In a spring-applied motor brake, this plate is the fixed face that the disc's front lining, 58 to 74 mm in diameter, is pressed against with 800 N. It lies on an aluminium bearing shield inside a rim of 100.8 mm bore and 1.5 mm height, and three sleeves at 30°, 150° and 270° on an 86 mm circle pass 7.44 mm tenons through it and clamp it with 10.5 mm collars. The disc's 44 mm collar turns in its middle, its face friction is about 0.35, and 3,000 are needed a year.

Linings would score the aluminium shield, so a hard-wearing steel face lies on it. C45 sheet, laser-cut and ground on both sides, gives that face flat and parallel. Parallel faces matter, because an error there tilts the disc.

The plate is 100 mm across and drops into the rim with 0.4 mm all round. Its 50 mm bore clears the turning collar by 3 mm. The three holes are 8 mm: the tenons pass with 0.28 mm a side, since they locate the sleeves in the shield and not the plate, and the 10.5 mm collars still bear on its edge.

The drag is 800 × 0.35 × 0.033 = 9.2 N m. The clamped collars hold that, with the tenons as a positive stop. At 2.8 mm the plate is thin, which is enough because the shield backs it.

CAD program (CadQuery, mm):

```python
"""Friction plate."""

import math
import cadquery as cq

BRAKE_PLATE_D = 100
FRICTION_T = 2.8
FRICTION_BORE = 50
BRAKE_PCD = 86
BRAKE_SCREWS = (30, 150, 270)
TENON_CLEAR = 8


def polar(radius, angle):
    return radius * math.cos(math.radians(angle)), radius * math.sin(math.radians(angle))


def circle_of(diameter, angles):
    return [polar(diameter / 2, a) for a in angles]


result = (
    cq.Workplane("XY")
    .circle(BRAKE_PLATE_D / 2)
    .circle(FRICTION_BORE / 2)
    .pushPoints(circle_of(BRAKE_PCD, BRAKE_SCREWS))
    .circle(TENON_CLEAR / 2)
    .extrude(FRICTION_T)
)
```
